Joins the upright axis of a soldering head to the carriage of its cross axis.

Datum: x from the upright axis' centreline, z from the cross axis' screw.

- Behind: two carriage ears, x -146 to -46, between z 45 and 60 and between -45 and -60. M5 threads at x -116 and -56, z ±52.5. Fixed 5 mm dowels at x -76, z ±52.5.
- In front: the upright axis, 80 wide. M4 screws at x ±13, z -18 and 57. Its base has a hole and a slot for 4 mm dowels at x 0, z -31 and 97.
- In front: a sensor bracket, held by M5 screws from behind at x -83, z 82 and 112.
- Behind: a cable-chain arm, M5 at x -68 and -48, z 104.
- The tip presses with 44 N, 119 in front of the plate, and may shift by only a few hundredths of a millimetre.
- The carriage's screws must go in from the front.
- 60 a year.

Stiffness decides the thickness. The press twists the plate with 44 x 119 = 5240 N mm between the nearest carriage screws and the upright axis, 56 mm away. At 12 mm thick and 191 mm high, the twist is about 0.0001 rad, or 0.012 mm at the tip. At 8 mm it would be over three times as much.

The plate is milled from 6061, since both faces must be flat and parallel. It spans x -146 to 40, so it covers the ears and the axis and no more. Above the ears, from z 67, it narrows to x -88, because only the axis, the sensor bracket and the chain arm need holding there.

The carriage screws go in from the front and sit in counterbores beside the upright axis, with their heads below the face. A hole and a slot fit over the carriage's dowels, so a small error in their distance does no harm. The upright axis' own dowels are pressed into blind reamed holes.

The part in build123d (millimetres):

```python
"""Head plate. x is as in the brief, but the cross axis' screw lies at z 918 here; the front face lies at y 0 and looks to -y."""

from types import SimpleNamespace as Sizes
from build123d import *

def pair(half, middle=0):
    return (middle - half, middle + half)


def grid(firsts, seconds):
    return [(a, b) for a in firsts for b in seconds]


def span(ends):
    return max(ends) - min(ends)


def middle(ends):
    return sum(ends) / 2


CLEAR = {3: 3.4, 4: 4.5, 5: 5.5, 6: 6.6, 8: 9}
COUNTERBORE = {3: 6.2, 4: 7.8, 5: 9.5, 6: 11, 8: 15}
DOWEL_PRESS = 0.02
DOWEL_FLOAT = 0.5  # the second dowel of a pair has so much room each way along its slot
LARGE = Sizes(
    wide=120, floor=8, wall=4.5, wall_top=56, trough=61, ledge=34, ledge_t=9, axis=39, end_t=12, extruded=True,
    rail_y=38, rail=(15, 12.5), rail_sunk=5.3, rail_pitch=60, rail_screw=(4, 14), shoulder=1.5,  # size-15 low profile rail
    block=(40, 34, 24), block_clear=4.5, blocks=pair(30), block_holes=grid([0], pair(13)), block_screw=(4, 10), block_thread=6, sunk=5,
    carriage=100, under=58, top=68, ear=45, ear_top=78, ear_screws=grid((-20, 40), pair(52.5)), ear_dowels=grid([20], pair(52.5)), ear_m=5,
    cover=88, cover_z=71, cover_t=3, cover_screws=pair(21),
    thrust=(10, 26, 8, 14.5), idle=(8, 22, 7, 12.5), idle_seat=9.5, cap_holes=25, spacer=4, nut=(16, 8), nut_pitch=1, coupling_seat=8,
    housing=40, housing_top=56, housing_long=20, toe=(30, 10), housing_rows=(-44, -8),
    drive_gap=55, coupling=(30, 28), plate_t=12, flange=60, pilot=50, circle=70, shaft=(14, 30), motor_screw=(4, 16), flange_t=7,
    m=4, foot_screws=pair(14), plate_screws=pair(17), plate_dowels=pair(8), foot_screw=16, dowel=12,
    end_screws=[*grid(pair(50), [29.5]), *grid(pair(32.5), [5.5])], end_dowels=grid(pair(38), [29.5]), end_screw=14,
    lug=32, lug_under=19, lug_screws=grid((18, 27), pair(15)), lug_screw=12,
    overtravel=8, buffer=(12, 30), buffer_stud=(5, 10), buffers=grid(pair(34), [64]), bumper=(29, 36, 10), mount_m=6, mount_y=pair(20))
SMALL = Sizes(
    wide=80, floor=7, wall=3.5, wall_top=42, trough=41, ledge=34, ledge_t=7, axis=28, end_t=10, extruded=False,
    rail_y=26, rail=(9, 6.5), rail_sunk=3.5, rail_pitch=20, rail_screw=(3, 8), shoulder=1,  # size-9 miniature rail
    block=(40, 20, 10), block_clear=2, blocks=[0], block_holes=grid(pair(8), pair(7.5)), block_screw=(3, 8), block_thread=3, sunk=3,
    carriage=60, under=44, top=52.5, ear=29, ear_top=59, ear_screws=grid(pair(22), pair(34.5)), ear_dowels=grid([0], pair(34.5)), ear_m=4,
    cover=56, cover_z=54, cover_t=1.9, cover_screws=pair(18),
    thrust=(6, 17, 6, 9.5), idle=(6, 17, 6, 9.5), idle_seat=8, cap_holes=20, spacer=4, nut=(12, 5), nut_pitch=0.75, coupling_seat=4.5,
    housing=30, housing_top=42, housing_long=30, toe=None, housing_rows=(-25, -6),
    drive_gap=45, coupling=(20, 22), plate_t=12, flange=40, pilot=30, circle=46, shaft=(8, 25), motor_screw=(3, 12), flange_t=5,
    m=3, foot_screws=pair(7), plate_screws=pair(5), plate_dowels=pair(11.5), foot_screw=12, dowel=10,
    end_screws=[*grid(pair(33), [30.5]), *grid(pair(14), [4])], end_dowels=grid(pair(30), [18]), end_screw=12,
    lug=26, lug_under=12, lug_screws=grid((6, 16), pair(11.5)), lug_screw=10,
    overtravel=5, buffer=(8, 15), buffer_stud=(4, 8), buffers=grid(pair(25), [48.5]), bumper=(20, 28, 6), mount_m=4, mount_y=pair(13))
NUT_16 = Sizes(screw=16, lead=10, d=28, long=37, flange=(48, 40, 10), circle=38, angle=45, m=5, bolt=18)  # DIN 69051 form B
NUT_10 = Sizes(screw=10, lead=5, d=19, long=26, flange=(36, 23, 6), circle=28, angle=60, m=3, bolt=12)
X_AXIS = Sizes(size=LARGE, nut=NUT_16, long=798, carriage=303, travel=(-215, 315), motor=693, motor_long=100,
               rail=(24, 681), rail_holes=range(63, 664, 60), mounts=(128, 488), dowels=(339, 459), edge_screws=grid((28, 51, 225, 573, 747, 770), pair(50.5)),
               at=Location(Plane((-399, 184, 918), (1, 0, 0), (0, -1, 0))))
Z_AXIS = Sizes(size=SMALL, nut=NUT_10, long=355, carriage=150, travel=(-100, 0), motor=232, motor_long=122,
               rail=(14, 190), rail_holes=(20, 40, 60, 80, 100, 120, 180), mounts=(25, 100), dowels=(12, 140), edge_screws=(),
               at=Location(Plane((0, 94, 875), (0, 0, 1), (0, -1, 0))))
HEAD_Y = (94, 106)
HEAD_PLATE = [(-146, 851), (40, 851), (40, 1042), (-88, 1042), (-88, 985, 8), (-146, 985)]
SENSOR_BRACKET_X = (-88, -78)
SENSOR_BRACKET_SCREWS = grid([middle(SENSOR_BRACKET_X)], (1000, 1030))
CHAIN_ARM_SCREWS = grid((-68, -48), [1022])
WAYS = {"+x": (1, 0, 0), "-x": (-1, 0, 0), "+y": (0, 1, 0), "-y": (0, -1, 0), "+z": (0, 0, 1), "-z": (0, 0, -1)}
DOWN = (Align.CENTER, Align.CENTER, Align.MAX)
CUT = Mode.SUBTRACT


def point(axis, level, spot):
    """The point at that level along the axis; spot holds the other two coordinates, in x, y, z order."""
    k = "xyz".index(axis)
    return Vector(*spot[:k], level, *spot[k:2])


def on(face, level, spots=((0, 0),)):
    """Places on a face that looks along "+x", "-z" and so on; each has its z pointing out of the face."""
    across = (0, 1, 0) if face[1] == "x" else (1, 0, 0)
    return [Location(Plane(point(face[1], level, spot), across, WAYS[face])) for spot in spots]


def holes(places, d, depth):
    with Locations(*places):
        Cylinder(d / 2, depth, align=DOWN, mode=CUT)


def drilled(places, d, depth):
    """Blind holes that end in the drill's point."""
    holes(places, d, depth)
    with Locations(*[place * Pos(0, 0, -depth) for place in places]):
        Cone(0, d / 2, 0.3 * d, align=DOWN, mode=CUT)


def reamed(places, d, depth, press=DOWEL_PRESS, deeper=1.5):
    """Blind dowel holes, reamed under size so that an m6 pin is a press fit."""
    holes(places, d - press, depth)
    drilled(places, d - 0.2, depth + deeper)


def hole_and_slot(places, d, depth, blind=False):
    """Seats for a pair of dowels, both H7 across: the hole locates, and the slot, which points at it, only keeps the piece from turning."""
    if blind:
        reamed(places[:1], d, depth, press=0)
    else:
        holes(places[:1], d, depth)
    hole, slot = (Plane(place) for place in places)
    with BuildSketch(Plane(slot.origin, slot.origin - hole.origin, slot.z_dir), mode=Mode.PRIVATE) as outline:
        SlotOverall(d + 2 * DOWEL_FLOAT, d)
    extrude(outline.sketch, -depth, mode=CUT)


def counterbored(places, m, depth, sunk):
    holes(places, CLEAR[m], depth)
    holes(places, COUNTERBORE[m], sunk)


def outline_face(corners, radii):
    face = Face(Wire.make_polygon(corners))
    for corner, radius in zip(corners, radii):
        if radius:
            face = face.fillet_2d(radius, [face.vertices().sort_by_distance(corner)[0]])
    return face


def slab(axis, levels, outline, mode=Mode.ADD):
    """An outline extruded along the axis between two levels; a corner's third number is its radius."""
    face = outline_face([point(axis, min(levels), p) for p in outline], [p[2] if len(p) > 2 else 0 for p in outline])
    extrude(face, span(levels), dir=WAYS["+" + axis], mode=mode)


def front_spots(axis, spots, along=0):
    """Spots on an upright module, as x and z in the machine."""
    return [(round(p.X, 3), round(p.Z, 3)) for p in ((axis.at * Pos(along + u, v)).position for u, v in spots)]


X_EAR_SCREWS, X_EAR_DOWELS = (front_spots(X_AXIS, spots, X_AXIS.carriage) for spots in (LARGE.ear_screws, LARGE.ear_dowels))
X_DOWELS, Z_DOWELS = (front_spots(axis, grid(axis.dowels, [0])) for axis in (X_AXIS, Z_AXIS))

with BuildPart() as part:
    t = span(HEAD_Y)
    slab("y", (0, t), HEAD_PLATE)
    counterbored(on("-y", 0, X_EAR_SCREWS), 5, t, 6)
    hole_and_slot(on("-y", 0, X_EAR_DOWELS), 5, t)
    holes(on("-y", 0, CHAIN_ARM_SCREWS), 5, t)
    holes(on("-y", 0, front_spots(Z_AXIS, grid(Z_AXIS.mounts, SMALL.mount_y))), 4, t)
    reamed(on("-y", 0, Z_DOWELS), 4, 7)
    holes(on("-y", 0, SENSOR_BRACKET_SCREWS), CLEAR[5], t)

result = part.part
```
